A drone's battery pack is a plastic case with lithium cells in it, closed for good by this lid. Crews swap packs in the dark and sometimes drop them. Measure heights from the case's rim, upward, and y from the drone's centre, nose toward −y; mm.

- The case's outline: a snout 20 wide at y −53.6 and 36 wide at y −38; then 52 wide to y 58; then a grip 44.8 wide to y 80.
- Inside the rim stands a tongue, 0.6 high, set in by 0.7. The case is moulded with a ridge, 0.4 wide and 0.4 high, that melts in an ultrasonic weld.
- The cells are 48.8 wide, from y −33.8 to 56, and reach 3.4. They need 1 above them to swell.
- The pack slides in, snout first, under a ceiling at 5.9.
- The drone's plug enters a socket in the snout. Its neck, 11 wide, overhangs the snout's tip: its underside is at 4.2 from y −54 to −52, then rises to 6.5 at y −49.5.
- The cover must not feed a flame.
- 5,000 a year.

The joint is permanent, so the lid is made to be welded ultrasonically. It is injection moulded in flame-rated PC-ABS, which suits a part that lies against lithium cells.

Its rim follows the case's outline. A step 0.6 mm wide and 0.6 mm deep drops over the tongue with 0.1 mm of play, which lines the two up for the weld.

The roof stands at 5.6 mm, 0.3 mm under the ceiling. With 1.2 mm walls its inside lies at 4.4 mm, which leaves the cells their 1 mm.

Over the snout the roof slopes down by 8°, from a rounded knee just behind the shoulders. The front is then about 2.5 mm lower than the rest, so the pack finds its way in by feel, and it passes 0.9 mm under the plug's neck, which a level roof would strike. The roof's outer edges have a 1.8 mm radius and its inner ones 0.6 mm. The wall stays even round the bend, and a drop does not start a crack in a sharp corner.

The model, in FreeCAD:

```python
"""Battery lid. Heights are measured from the ground under the drone; the case's rim lies at 72."""

import math
import FreeCAD as App
import Part
from FreeCAD import Vector

SPAN = 180
THIN_WALL = 1.2
DRAFT = 1
INSIDE_R = 0.6
OUTSIDE_R = INSIDE_R + THIN_WALL
PACK_HALF = 26
PACK_FRONT = -38
PACK_REAR = 80
PACK_Z = 55.6
PACK_SPLIT = 72
PACK_TOP = 77.6
SNOUT_HALF, SNOUT_ROOT = 10, 18  # a tapered snout shrouds the socket, and takes a fall by its own walls: half widths at tip and root
LEAD_IN, CHIN_ANGLE, BROW_ANGLE, KNEE_R = 2.5, 18, 8, 8  # it slopes below and above, from a round knee a little behind the shoulders, and so leads the pack in
WELD_STEP = 0.6
WELD_TONGUE = 0.6
LATCH_ROOT = 58
LATCH_T = 1.6
LATCH_GAP = 2
GRIP_HALF = PACK_HALF - LATCH_T - LATCH_GAP
CONTACT_Y = -54
CONTACT_GAP = 0.4
SNOUT_Y = CONTACT_Y + CONTACT_GAP


def outline(*corners):
    """A closed wire in XY through (x, y), or (x, y, radius) for a round corner."""
    points = [Vector(c[0], c[1], 0) for c in corners]
    bends = []
    for i, corner in enumerate(corners):
        point = points[i]
        if len(corner) == 2:
            bends.append([point])
            continue
        radius = corner[2]
        back = (points[i - 1] - point).normalize()
        ahead = (points[(i + 1) % len(points)] - point).normalize()
        half_angle = back.getAngle(ahead) / 2
        reach = radius / math.tan(half_angle)
        middle = point + (back + ahead).normalize() * (radius / math.sin(half_angle) - radius)
        bends.append([point + back * reach, middle, point + ahead * reach])

    edges = []
    for i, bend in enumerate(bends):
        edges.append(Part.LineSegment(bends[i - 1][-1], bend[0]).toShape())
        if len(bend) == 3:
            edges.append(Part.Arc(*bend).toShape())
    return Part.Wire(edges)


def rim_of(faces):
    """The edges round a patch of faces."""
    edges = [edge for face in faces for edge in face.Edges]
    return [edge for edge in edges if sum(edge.isSame(other) for other in edges) == 1]


def rounded(body, radius):
    """The body, with the rim of its roof rounded."""
    roof = [face for face in body.Faces if face.BoundBox.ZMin > PACK_SPLIT + 1]
    return body.makeFillet(radius, rim_of(roof))


def across(corners, half):
    """A prism along X through (y, z), half to each side."""
    face = Part.Face(outline(*corners))
    face.Placement = App.Placement(Vector(-half, 0, 0), App.Rotation(Vector(1, 1, 1), 120))
    return face.extrude(Vector(2 * half, 0, 0))


def pack_plan(inset=0):
    half, grip, front, root, rear = PACK_HALF - inset, GRIP_HALF - inset, PACK_FRONT + inset, LATCH_ROOT - inset, PACK_REAR - inset
    flare = math.atan2(SNOUT_ROOT - SNOUT_HALF, PACK_FRONT - SNOUT_Y)
    narrower = inset * (1 - math.sin(flare)) / math.cos(flare)
    side = [(SNOUT_HALF - narrower, SNOUT_Y + inset, 2.5 - inset), (SNOUT_ROOT - narrower, front, 1 + inset), (half, front, 2.5 - inset), (half, root, 2.5 - inset), (grip, root, 0.8 + inset), (grip, rear, 4 - inset)]
    return outline(*side, *((-x, *rest) for x, *rest in reversed(side)))


def drafted(inset, z0, z1, draft=DRAFT):
    """The pack's plan at z0, carried up to z1 and narrowing on the way."""
    start = pack_plan(inset)
    end = pack_plan(inset + (z1 - z0) * math.tan(math.radians(draft)))
    start.translate(Vector(0, 0, z0))
    end.translate(Vector(0, 0, z1))
    return Part.makeLoft([start, end], True, True)


def pack_wedge(inset=0):
    """All between the pack's floor and roof, with the slopes of its snout."""
    def side(z, angle):
        tip, knee = SNOUT_Y - 2, PACK_FRONT + LEAD_IN + inset * math.tan(math.radians(abs(angle) / 2))
        return [(tip, z + (knee - tip) * math.tan(math.radians(angle))), (knee, z, KNEE_R - inset), (SPAN, z)]

    return across([*side(PACK_Z + inset, CHIN_ANGLE), *reversed(side(PACK_TOP - inset, -BROW_ANGLE))], SPAN)


lid = rounded(drafted(0, PACK_SPLIT, PACK_TOP + 1).common(pack_wedge()).Solids[0], OUTSIDE_R)
room = rounded(drafted(THIN_WALL, PACK_SPLIT, PACK_TOP).common(pack_wedge(THIN_WALL)).Solids[0], INSIDE_R)
lid = lid.cut([room, drafted(WELD_STEP, PACK_SPLIT, PACK_SPLIT + WELD_TONGUE)])

result = lid.removeSplitter()
Part.show(result)
```
